The nose of an underwater vehicle carries a sonar and steel trim plates, and needs lift of its own. This block gives it, in the flooded space above the plates.

Stations are measured aft from the tip, heights from the sonar's axis.
- Net lift in sea water: at least 0.55 kg.
- Free room round the axis: radius 74 mm at station 104, 88 mm at 124 and 96 mm at 160.
- In front it bears on a rib at station 104. The rib's opening is 130 mm wide, and its top edge is 68 mm above the axis.
- Behind, screw heads end at station 161.6.
- Trim plates fill the space from 19 mm below the axis downward and must slide out forward when the nose comes off.
- Depth 200 m, 2.0 MPa, many dives.
- 12 a year.

Lift at 2.0 MPa calls for a foam that doesn't crush. I choose closed-cell subsea foam of 210 kg/m³, rated to 4.5 MPa, so it works at 44% of its limit.

The room widens aft and is nearly round, so the block is turned: 146 mm across at station 104, 174 mm at 124 and 190 mm at 160. That clears the nose by at least 1 mm and the screw heads by 1.6 mm. The front face is wider than the rib's opening, so it has a land to be glued to.

The underside is then milled flat, 17 mm below the axis, which leaves 2 mm over the trim plates. A 20 mm hole runs through the axis. About 0.82 litre remains: 0.82 × (1.025 − 0.21) = 0.67 kg of lift. A coat seals the surface.

The model, in CadQuery:

```python
"""Nose float."""

import cadquery as cq

BELLY = 171
X_FORE = 244
TRIM_TOP = -19
NOSE_FLOAT_ROWS = [(104, 73), (124, 87), (160, 95)]
BORE = 20
TRIM_ROOM = TRIM_TOP + 2


def make_nose_float():
    """Its flat underside lies over the trim plates. z runs aft from the nose's tip, y up from the sonar's axis."""
    outer = [(r, x) for x, r in NOSE_FLOAT_ROWS]
    inner = [(BORE / 2, NOSE_FLOAT_ROWS[k][0]) for k in (0, -1)]
    below = (
        cq.Workplane("XY")
        .box(2 * BELLY, TRIM_ROOM + BELLY, X_FORE, centered=(True, False, False))
        .translate((0, -BELLY, 0))
    )
    return (
        cq.Workplane("XZ")
        .polyline([*outer, *inner[::-1]])
        .close()
        .revolve(360, (0, 0, 0), (0, 1, 0))
        .cut(below)
    )


result = make_nose_float()
```
